The ground plate of a classroom robot arm stands on four suction cups with M4 studs at (±69.5, -24.5) and (±63, 199), in mm from the arm's turning axis, with y toward the computer. On it stand four M4 posts at 45° on a 99.2 mm circle that locate a bearing; a servo with M2 holes at (±9, 8.5) and (±9, -31), which must be free to shift 0.3 mm and has a 7.6 mm shoulder and a stub reaching 3.5 mm out of its back on the axis; a computer on M2.5 stand-offs at x -39 and 19, y 99.5 and 148.5; and cover feet with M3 screws at (±51, 47.5), driven from above, and (±30, 199.5), driven from below. A 4 mm bundle of leads is tied down at (6, 34), the arm tips the plate with up to 1 N m, and 2,000 are needed a year from stock sheet of 1.52, 2.28 or 2.66 mm.

Everything sits on one flat face, so this is a laser-cut 5052 sheet with no folds, tumbled and anodised black. I choose 2.28 mm: over the 223.5 mm between the cup rows, 1.52 mm would bend 3.4 times as much, and 2.66 mm would make the plate a sixth heavier.

The holes follow their tasks. Posts get a close 4.3 mm, since they place the bearing. The servo's M2 screws get 2.6 mm, which gives the 0.3 mm of shift. A 9.6 mm opening clears the servo's shoulder by 1 mm all round and lets the stub through.

Clinched stand-offs and the nuts for the front cover feet press into 4.2 mm holes, so nobody has to hold a nut under the plate. Two 3 mm holes take the cable tie. Six 3.4 mm holes and a 10 mm eye are spare. The outline's corners are rounded to 4 mm for carrying hands.

The part in CadQuery (millimetres):

```python
"""Base plate."""

import math
import cadquery as cq

PLATE_T = 2.28
CLEAR_M3 = 3.4
CLEAR_M4 = 4.5
CLOSE_M4 = 4.3
CLINCH = {3: (4.2, 6.3, 1.5), 4: (5.4, 7.9, 2)}  # thread: hole, body, height
SPARE_HOLE = 3
IDLER_HUB_D = 7.6
SERVO_HOLE_X = 9
SERVO_HOLE_NOSE = 8.5
SERVO_HOLE_TAIL = 31
PLATE_OUTLINE = [(36, -69.5), (78, -28), (78, 9), (58.5, 47), (58.5, 64), (78, 103), (78, 178), (65, 208)]
CUPS = [(s * x, y) for x, y in ((69.5, -24.5), (63, 199)) for s in (1, -1)]
PLATE_SPARES = [(s * x, y) for x, y in ((70, 11), (10, -52), (51, 58.5)) for s in (1, -1)]
PLATE_EYE, PLATE_EYE_D = (-55, 10), 10
BASE_SERVO_HOLE = 2.6  # lets the case find the bearing's axis
BUS_TIE, BUS_TIE_W = (6, 34), 4  # holds the three long bus leads on the plate
BEARING_OD = 95
POST_CIRCLE = BEARING_OD + 4 + 0.2  # the M4 screws in the tops of the four posts cage the bearing's outer ring, with 0.1 of play
FRONT_FOOT_SCREWS = [(51, 47.5), (-51, 47.5)]
REAR_FOOT_SCREWS = [(30, 199.5), (-30, 199.5)]
PI_Y = 124
PI_STANDOFF_D = 4.2
PI_HOLES = [(x, y) for x in (-39, 19) for y in (-24.5, 24.5)]
TIE_T = 0.8


def polar(r, degrees):
    return (r * math.cos(math.radians(degrees)), r * math.sin(math.radians(degrees)))


def ring(circle, start=0):
    """Four places on a hole circle."""
    return [polar(circle / 2, start + 90 * k) for k in range(4)]


def mirrored(half):
    """A whole outline from its right half."""
    return [*half, *[(-x, y) for x, y in reversed(half)]]


def servo_holes(*rows):
    return [(s * SERVO_HOLE_X, y) for y in rows or (SERVO_HOLE_NOSE, -SERVO_HOLE_TAIL) for s in (1, -1)]


plate = (
    cq.Workplane("XY")
    .polyline(mirrored(PLATE_OUTLINE))
    .close()
    .extrude(PLATE_T)
    .edges("|Z")
    .fillet(4)
)

plate = (
    plate.faces(">Z")
    .workplane(origin=(0, 0, 0))
    .pushPoints(CUPS)
    .hole(CLEAR_M4)
    .pushPoints(ring(POST_CIRCLE, 45))
    .hole(CLOSE_M4)
    .pushPoints(PLATE_SPARES + REAR_FOOT_SCREWS)
    .hole(CLEAR_M3)
    .pushPoints(servo_holes())
    .hole(BASE_SERVO_HOLE)
    .pushPoints([(0, 0)])
    .hole(IDLER_HUB_D + 2)  # for the servo's idle stub
    .pushPoints([(BUS_TIE[0], BUS_TIE[1] + s * (BUS_TIE_W / 2 + TIE_T)) for s in (1, -1)])
    .hole(SPARE_HOLE)
    .pushPoints([PLATE_EYE])
    .hole(PLATE_EYE_D)
    .pushPoints([(x, PI_Y + y) for x, y in PI_HOLES])
    .hole(PI_STANDOFF_D)  # Raspberry Pi 58 x 49
    .pushPoints(FRONT_FOOT_SCREWS)
    .hole(CLINCH[3][0])
)

result = plate
```
